In a steering servo's gear train, this compound gear links two gears that share one axis, 6.6 mm from its own. It turns on a fixed 1.0 mm steel pin and sits on a 2.0 mm boss, whose top is z = 0. Just below, from z = -0.15 down, the boss widens into a fixed hood 5.0 mm across.

It is driven by a 10-tooth pinion (module 0.25, 20 degrees, tips 3.25 mm) from z = -0.6 to 0.87, at a reduction of 4.3:1. It drives a 35-tooth wheel (module 0.3, 25 degrees, tips 10.9 mm) from z = 0.95 to 2.95, at 35:9. A shoulder 4.6 mm across under the driving pinion tops out at z = -0.6, and a fixed boss closes the space at z = 3.2.

Stall puts 28 mN m through it; free speed is about 980 rpm. The air is damp and up to 60 °C, and 200,000 are wanted yearly.

Height is the problem: the wheel must mesh low, where the hood is in the way. So its underside is recessed 0.45 mm deep and 5.4 mm across, and the wheel drops over the hood with 0.2 mm of room all round. The web above the recess is still 0.8 mm thick.

The wheel has 43 teeth and a 1.25 mm face, and its underside runs 0.15 mm above the neighbouring shoulder. A 9-tooth pinion stands on it. With its roots 1.05 mm from the axis and a 1.03 mm bore, about 0.53 mm of plastic remains between them.

Glass-filled nylon, injection moulded, suits these thin sections. Root stress at stall is estimated at 66 to 67 MPa. Damp, the material bears about 110 at room temperature, but only some 80 to 90 at 60 °C. The margin there is thin, as little as 1.2, and still to be tested, damp and at that heat.

Three pin gates sit in shallow wells under the rim. Wells 0.1 mm deep are enough, as nothing runs close below them. The pinion's upper tips are chamfered to lead the next gear on.

The part in CadQuery (millimetres):

```python
"""Second gear. Here z = 0 is the wheel's underside, 0.45 mm below the top of the boss it sits on."""

import math
import cadquery as cq

LEAD_IN = 0.2
FLOOR_BLEND = 0.25


class Stage:
    def __init__(self, module, angle, pinion, wheel, centres, shift, pinion_d, wheel_d, backlash, clearance):
        self.module, self.angle = module, angle
        self.pinion, self.wheel = pinion, wheel
        self.centres, self.shift = centres, shift
        self.pinion_d, self.wheel_d = pinion_d, wheel_d
        self.backlash, self.clearance = backlash, clearance


STAGE_2 = Stage(0.25, 20, 10, 43, 6.6, 0.6, 3.25, 10.9, 0.07, 0.1)
STAGE_3 = Stage(0.3, 25, 9, 35, 6.6, 0.25, 3.42, 10.9, 0.07, 0.1)
PINION_ROOT_ROUND = 0.35  # in modules
WHEEL_ROOT_ROUND = 0.22  # in millimetres: it rises to just under the flank that the pinion's tip works on


def involute(angle):
    return math.tan(angle) - angle


def wheel_shift(stage):
    alpha, teeth = math.radians(stage.angle), stage.pinion + stage.wheel
    working = math.acos(stage.module * teeth / 2 * math.cos(alpha) / stage.centres)
    return teeth * (involute(working) - involute(alpha)) / (2 * math.tan(alpha)) - stage.backlash / (2 * stage.module * math.sin(alpha)) - stage.shift


RUN_PLAY = 0.03  # the gear on its pin, on the diameter
Z_DECK = 17.9
HOOD_D = 5.0
GEAR_GAP, FACE_GAP, END_FLOAT = 0.2, 0.15, 0.15
SHORT_PIN_D = 1.0
SHORT_SOCKET = 1.2
SOCKET_FLOOR = 0.45
FACE_1 = 0.9
FACE_2 = 1.25
FACE_3 = 2.0
WEB_2 = 0.8
WELLS_2 = (7.4, 1.3, 0.1)  # circle, diameter and depth of the pin gates' wells; nothing runs close under these
GATES = 3
WELL_TAPER = 0.1
PINION_L = 1.25
PINION_PROUD = 0.1
Z_GEAR_1 = Z_DECK + FACE_GAP
Z_PINION = Z_GEAR_1 + FACE_1 + PINION_PROUD - PINION_L
Z_HOOD_CEILING = Z_PINION + PINION_L + END_FLOAT
Z_SHORT_PIN = Z_HOOD_CEILING + SOCKET_FLOOR
Z_HOOD = Z_SHORT_PIN + SHORT_SOCKET
Z_GEAR_2 = Z_HOOD + WEB_2 - FACE_2
Z_GEAR_3 = Z_GEAR_2 + FACE_2 + FACE_GAP
Z_PINION_3_TOP = Z_GEAR_3 + FACE_3 + PINION_PROUD


def polar(radius, degrees):
    return (radius * math.cos(math.radians(degrees)), radius * math.sin(math.radians(degrees)))


def involute_gear(stage, teeth, shift, tip_d, mate_d, root_round, first_tooth):
    """Outline of a spur gear with rounded roots that clear its mate's tips; one tooth points along first_tooth."""
    module, alpha = stage.module, math.radians(stage.angle)
    base_r, tip_r = module * teeth / 2 * math.cos(alpha), tip_d / 2
    root_r = stage.centres - mate_d / 2 - stage.clearance
    foot_r = max(base_r, root_r + root_round)
    at_base = (math.pi / 2 + 2 * shift * math.tan(alpha)) / teeth + involute(alpha)
    half = lambda r: math.degrees(at_base - involute(math.acos(min(base_r / r, 1))))
    radii = [foot_r + (tip_r - foot_r) * (k / 4) ** 1.5 for k in range(5)]
    pitch, slope = 360 / teeth, math.degrees(math.acos(min(base_r / foot_r, 1)))
    outline = cq.Workplane("XY").moveTo(*polar(foot_r, first_tooth - half(foot_r)))
    for k in range(teeth):
        a = first_tooth + k * pitch
        down, up = a + half(foot_r), a + pitch - half(foot_r)
        outline = (
            outline.spline([polar(r, a - half(r)) for r in radii[1:]], includeCurrent=True)
            .threePointArc(polar(tip_r, a), polar(tip_r, a + half(tip_r)))
            .spline([polar(r, a + half(r)) for r in reversed(radii[:-1])], includeCurrent=True)
            .spline(
                [polar(root_r, a + pitch / 2), polar(foot_r, up)],
                tangents=[polar(-1, down - slope), polar(1, up + slope)],
                includeCurrent=True,
            )
        )
    return outline.close()


def pinion_outline(stage, toward):
    """Outline of the stage's pinion, with a tooth toward its wheel."""
    return involute_gear(stage, stage.pinion, stage.shift, stage.pinion_d, stage.wheel_d, PINION_ROOT_ROUND * stage.module, toward)


def pinion(stage, toward, length):
    """The stage's pinion, standing on z = 0; the teeth's upper ends lead the wheel in."""
    module = stage.module
    lead_in = (
        cq.Workplane("XZ")
        .moveTo((stage.pinion_d + module) / 2, length)
        .line(-module, 0)
        .line(module, -module)
        .close()
        .revolve(360, (0, 0, 0), (0, 1, 0))
    )
    return pinion_outline(stage, toward).extrude(length).cut(lead_in)


def wheel(stage, toward):
    """Outline of the stage's wheel, with a gap toward its pinion."""
    return involute_gear(stage, stage.wheel, wheel_shift(stage), stage.wheel_d, stage.pinion_d, WHEEL_ROOT_ROUND, toward + 180 / stage.wheel)


def gate_wells(circle, diameter, depth):
    """The wells in a compound gear's underside in which its pin gates stand."""
    well = cq.Solid.makeCone(diameter / 2, diameter / 2 - WELL_TAPER, depth)
    return cq.Workplane("XY").polarArray(circle / 2, 0, 360, GATES).eachpoint(lambda loc: well.moved(loc))


crown_bore, crown, height = HOOD_D + 2 * GEAR_GAP, Z_HOOD - Z_GEAR_2, Z_PINION_3_TOP - Z_GEAR_2
recess = (
    cq.Workplane(obj=cq.Solid.makeCone(crown_bore / 2 + LEAD_IN, crown_bore / 2, crown))
    .faces(">Z")
    .edges()
    .fillet(FLOOR_BLEND)
)
crown_floor = cq.Workplane(cq.Plane(origin=(0, 0, crown), xDir=(1, 0, 0), normal=(0, 0, -1)))

result = (
    wheel(STAGE_2, 180)
    .extrude(FACE_2)
    .union(pinion(STAGE_3, 180, height - FACE_2).translate((0, 0, FACE_2)))
    .cut(recess)
    .copyWorkplane(crown_floor)
    .cskHole(SHORT_PIN_D + RUN_PLAY, SHORT_PIN_D + 2 * LEAD_IN, 90, height - crown)
    .cut(gate_wells(*WELLS_2))
)
```
